Steam pushes the sealing plate of a steriliser's door against the door's beam. Between them sits an adjustable stop, which sets how far the gasket is squeezed. Datum: the front face of the beam's thrust block, on the thrust axis; distances run towards the chamber.

- Thrust block: steel, 25 mm thick, tapped M36 × 1.5; a brass-tipped M5 set screw locks the thread from the side.
- Insulating washer: 36 mm outside, 10.5 mm bore, its front face at 32 mm. Setting range: 1 mm less to 2 mm more.
- Thrust: 15 kN.
- A 10 mm shoulder screw runs through the washer. Its head, 16 mm across and 7 mm high, has its underside 27 mm ahead of the washer, and moves 2 mm towards it under vacuum.
- A spring, 14.5 mm outside and 22 mm long as fitted, pushes on that head.
- Set from the front, with the door assembled and its cover off.
- Room: 20 mm ahead of the datum.
- 2,000 a year.

This is a hollow screw: thread outside, spring and screw head inside. I turn it from brass, which cuts cleanly and doesn't seize in a steel thread that stands still for years.

It is 36 mm long. The block's full 25 mm of thread stays engaged over the whole setting range, and the shear there is about 15,000 / (π × 34.4 × 12.5) = 11 MPa. The length also covers the shoulder screw's head, which ends 34 mm from the thrust face.

The thrust face is flat, with a 1 mm chamfer and a 10.5 mm bore. It presses the washer with 15,000 / 821 = 18 MPa. Behind the face a 5 mm floor carries the spring, and an 18 mm bore clears the 16 mm head.

Two 4 mm holes in the front end, 26 mm apart, take a pin spanner. They lie midway between bore and thread. One turn moves the plate 1.5 mm, so the full range is two turns.

The model, in FreeCAD:

```python
"""Adjuster. The thrust face lies at z = 0, and z runs to the front, away from the chamber."""

import FreeCAD as App
import Part
from FreeCAD import Vector

ADJUSTER_D = 36
ADJUSTER_L = 36
ADJUSTER_BORE = 10.5
ADJUSTER_FLOOR = 5
ADJUSTER_ROOM = 18
ADJUSTER_HOLES = [(x, 0) for x in (-13, 13)]
Z = Vector(0, 0, 1)


def drilled(shape, d, depth, way, places):
    """Blind holes that end in the drill's point."""
    for p in places:
        at = Vector(*p)
        shape = shape.cut(Part.makeCylinder(d / 2, depth, at, way))
        shape = shape.cut(Part.makeCone(d / 2, 0, 0.3 * d, at + way * depth, way))
    return shape


r = ADJUSTER_D / 2
screw = Part.makeCylinder(r, ADJUSTER_L)
screw = screw.makeChamfer(1, [e for e in screw.Edges if isinstance(e.Curve, Part.Circle)])
screw = screw.cut(Part.makeCylinder(ADJUSTER_BORE / 2, ADJUSTER_L + 2, Vector(0, 0, -1)))
screw = screw.cut(Part.makeCylinder(ADJUSTER_ROOM / 2, ADJUSTER_L, Vector(0, 0, ADJUSTER_FLOOR)))
screw = drilled(screw, 4, 6, -Z, [(*p, ADJUSTER_L) for p in ADJUSTER_HOLES])

result = screw
Part.show(result)
```
